The air tank of a workshop compressor is also its frame, and stands on four feet welded under it. Heights are from the floor, distances from the upright plane through the tank's axis.
- The tank is 456 mm in diameter, its axis 326 mm up. It has a 4 mm wall, so the load should enter at more than one line.
- Each foot is bolted down with an M12 anchor, 200 mm out. A spanner must reach it.
- A 5 mm angle rail ties the two feet on each side. Its end is welded against the foot's edge: corner 282 mm out and 112 mm up, one flange 30 mm down, the other 54 mm up toward the tank at 44°.
- Nothing may stand more than 320 mm out.
- The machine may weigh 420 kg. On an uneven floor two feet carry it: 420 x 9.81 / 2 = 2060 N each.
- 1600 a year; one design for all four places.

One strap of S235, 140 x 6 mm, makes the whole foot. It runs down from the tank's side, out and down to the floor, along it, and back up to the tank's underside. It is laser-cut and bent four times, with no press tool and no weld within the foot.

The two ends meet the shell about 200 and 86 mm out, so the thin wall is loaded along two lines, each 140 mm long. The outer leg slants out to 282 mm, which widens the stance and gives the rail an edge of its own shape to butt on.

Even if the outer leg took the whole 2060 N, its 77 mm offset would bend the strap to 2060 x 77 / (140 x 6² / 6) = 189 MPa, under the steel's 235.

The strap is open at both sides, so a spanner gets to the anchor in its 14 mm hole. It is the same from either side, so one foot fits all four places.

The part in FreeCAD (millimetres):

```python
"""Foot. One strap: down from the shell, along the floor and up again."""

import math
import FreeCAD as App
import Part
from FreeCAD import Vector

TANK_Z = 326
TANK_D = 456
TANK_R = TANK_D / 2
FOOT_W = 140
FOOT_T = 6
FOOT_OUT = 282
FOOT_IN = 128
FOOT_KNEE = 112
ANCHOR_Y = 200
FOOT_NECK, FOOT_HEEL_Y = (205, 186), 86  # where the outer leg turns upright; where the inner leg meets the shell


def rounded_path(points, radii):
    """Lines from point to point, with an arc at each corner between them."""
    edges, start = [], points[0]
    for before, p, after, radius in zip(points, points[1:], points[2:], radii):
        back, on = (before - p).normalize(), (after - p).normalize()
        half = math.acos(back.dot(on)) / 2
        leg = radius / math.tan(half)
        middle = p + (back + on).normalize() * (radius / math.sin(half) - radius)
        edges.append(Part.LineSegment(start, p + back * leg).toShape())
        edges.append(Part.Arc(p + back * leg, middle, p + on * leg).toShape())
        start = p + on * leg
    edges.append(Part.LineSegment(start, points[-1]).toShape())
    return edges


def bent_section(points, t, r):
    """The section of a folded sheet in the YZ plane: the points run along one face, the metal lies to their left, r is the inside radius."""
    normals = [Vector(1, 0, 0).cross((b - a).normalize()) for a, b in zip(points, points[1:])]
    far = [p + (a + b) * (t / (1 + a.dot(b))) for p, a, b in zip(points, normals[:1] + normals, normals + normals[-1:])]
    lefts = [a.cross(b).x > 0 for a, b in zip(normals, normals[1:])]
    near_side = rounded_path(points, [r + t if left else r for left in lefts])
    far_side = rounded_path(far, [r if left else r + t for left in lefts])
    end = Part.LineSegment(points[-1], far[-1]).toShape()
    start = Part.LineSegment(far[0], points[0]).toShape()
    return Part.Wire(near_side + [end] + far_side[::-1] + [start])


def shell_z(y):
    """Height of the shell's underside."""
    return TANK_Z - math.sqrt(TANK_R**2 - y**2)


neck_y, neck_z = FOOT_NECK
lean = Vector(0, FOOT_IN - FOOT_HEEL_Y, shell_z(FOOT_HEEL_Y)).normalize()
heel = Vector(0, -FOOT_HEEL_Y, shell_z(FOOT_HEEL_Y)) + Vector(0, lean.z, -lean.y) * FOOT_T - lean * 0.1
line = [
    Vector(0, -neck_y, shell_z(neck_y - FOOT_T)),
    Vector(0, -neck_y, neck_z),
    Vector(0, -FOOT_OUT, FOOT_KNEE),
    Vector(0, -FOOT_OUT, 0),
    Vector(0, -FOOT_IN, 0),
    heel,
]
section = Part.Face(bent_section(line, FOOT_T, 8))
foot = section.translated(Vector(-FOOT_W / 2, 0, 0)).extrude(Vector(FOOT_W, 0, 0))
foot = foot.cut(Part.makeCylinder(14 / 2, FOOT_T, Vector(0, -ANCHOR_Y, 0)))

result = foot
Part.show(result)
```
